On a benchtop coater's console the display and keys sit in a recess between an upper and a lower bezel. We need the piece that closes the recess at either side, 300 a year, one shape for both.

Positions in mm: x rearward from the covers' front edge, y outward from the middle, z up from half height.

- Corner post behind it: front face x −26, from y 221 to 226 up to z ±88.5 with 4 mm bevels outside, and from y 212 to 221 up to z ±64.4. Two 3.4 mm holes, 26 long and open to the rear, lie at y 216.5, z ±44. Two 8 mm screw wells at y 217, z ±25.5 must be hidden.
- Bezels: sawn, hollow ends at y 221, to be covered. Their outline falls from z ±88.5 at x −26 to ±72 at x −42. Their sills lie at z ±64.5, and in front of x −35.5 at ±67.5. They have the same finish as this piece.
- The display's front, at x −30, must stay behind this piece's front.
- Someone may lift the front of the 27 kg case here: 130 N upward.

The cheek is mostly a lid for things that should not be seen: two screw wells and the bezels' sawn ends. It is milled from 6061-T6 and powder-coated.

A 5 mm outer plate starts at y 221, against the bezel ends. It is 177 mm high where it meets the post and 148 mm at the front, 2 mm beyond each bezel's nose, so the hollow stays covered. Its 4 mm bevels carry on those of the post.

Behind the plate a 9 mm pad covers the wells and fills the space between the sills, with 0.3 mm to spare at each, or 3.3 mm in front of x −35.5. That is bare metal: powder adds 0.06 to 0.1 mm to the pad and as much to the sill, so a pad with only 0.1 mm to spare would bind by up to 0.1 mm. At its height of 128.4 mm, at least 0.1 mm is left at each sill once both are coated. Plate and pad both end at x −42, which leaves the display 12 mm back from a knock.

Two blind M3 threads, 10 mm deep, take long screws through the post from behind, so no head shows. A lift of 132 N at the front edge, 16 mm from the post, pulls the lower screw with only 132 × 16/108 = 20 N.

CAD program (FreeCAD, mm):

```python
"""Cheek."""

import FreeCAD as App
import Part
from FreeCAD import Vector

REAR = Vector(1, 0, 0)
BOTH = (1, -1)
PITCH = {3: 0.5, 4: 0.7, 5: 0.8, 8: 1.25}

CASE_W = 450
CASE_H = 175
TRIM_Y, TRIM_Z = CASE_W / 2 + 1, CASE_H / 2 + 1  # the grey parts stand 1 proud of the covers
TRIM_T, TRIM_CHAMFER = 5, 4
TRIM_IN = TRIM_Y - TRIM_T
POST_D = 26
POST_IN = 212
CHEEK_TAP = 10
NOSE_D, NOSE_Z = 42, 72
SILL_Z = 64.5
CHEEK_SCREWS = [Vector(-POST_D, (POST_IN + TRIM_IN) / 2, j * 44) for j in BOTH]


def slab(x, y, z):
    """A block between two values on each axis."""
    return Part.makeBox(x[1] - x[0], y[1] - y[0], z[1] - z[0], Vector(x[0], y[0], z[0]))


def span(width):
    return -width / 2, width / 2


def drill(shape, places, d, depth):
    for place in places:
        shape = shape.cut(Part.makeCylinder(d / 2, depth, place, REAR * -1))
    return shape


def tap(shape, places, d, depth):
    """Blind threads, drilled three pitches deeper."""
    shape = drill(shape, places, d, depth)
    return drill(shape, places, d - PITCH[d], depth + 3 * PITCH[d])


def outline(points):
    """A flat face with these corners."""
    return Part.Face(Part.makePolygon([*points, points[0]]))


def bevelled_plate(half):
    """The outer plate of a cheek, from the upper half of its outline, bevelled like the corner post."""
    full = [Vector(x, TRIM_IN, j * z) for j in BOTH for x, z in half[::j]]
    plate = outline(full).extrude(Vector(0, TRIM_T, 0))
    (x0, z0), (x1, z1) = half
    for j in BOTH:
        # a triangular bar along the sloping edge
        corner = outline([
            Vector(x0, TRIM_Y - TRIM_CHAMFER, j * z0),
            Vector(x0, TRIM_Y, j * z0),
            Vector(x0, TRIM_Y, j * (z0 - TRIM_CHAMFER)),
        ])
        plate = plate.cut(corner.extrude(Vector(x1 - x0, 0, j * (z1 - z0))))
    return plate


cheek = bevelled_plate([(-POST_D, TRIM_Z), (-NOSE_D, NOSE_Z + 2)])
cheek = cheek.fuse(slab((-NOSE_D, -POST_D), (POST_IN, TRIM_IN), span(2 * SILL_Z - 0.6))).removeSplitter()  # room for the powder on pad and sills
cheek = tap(cheek, CHEEK_SCREWS, 3, CHEEK_TAP)

result = cheek
Part.show(result)
```
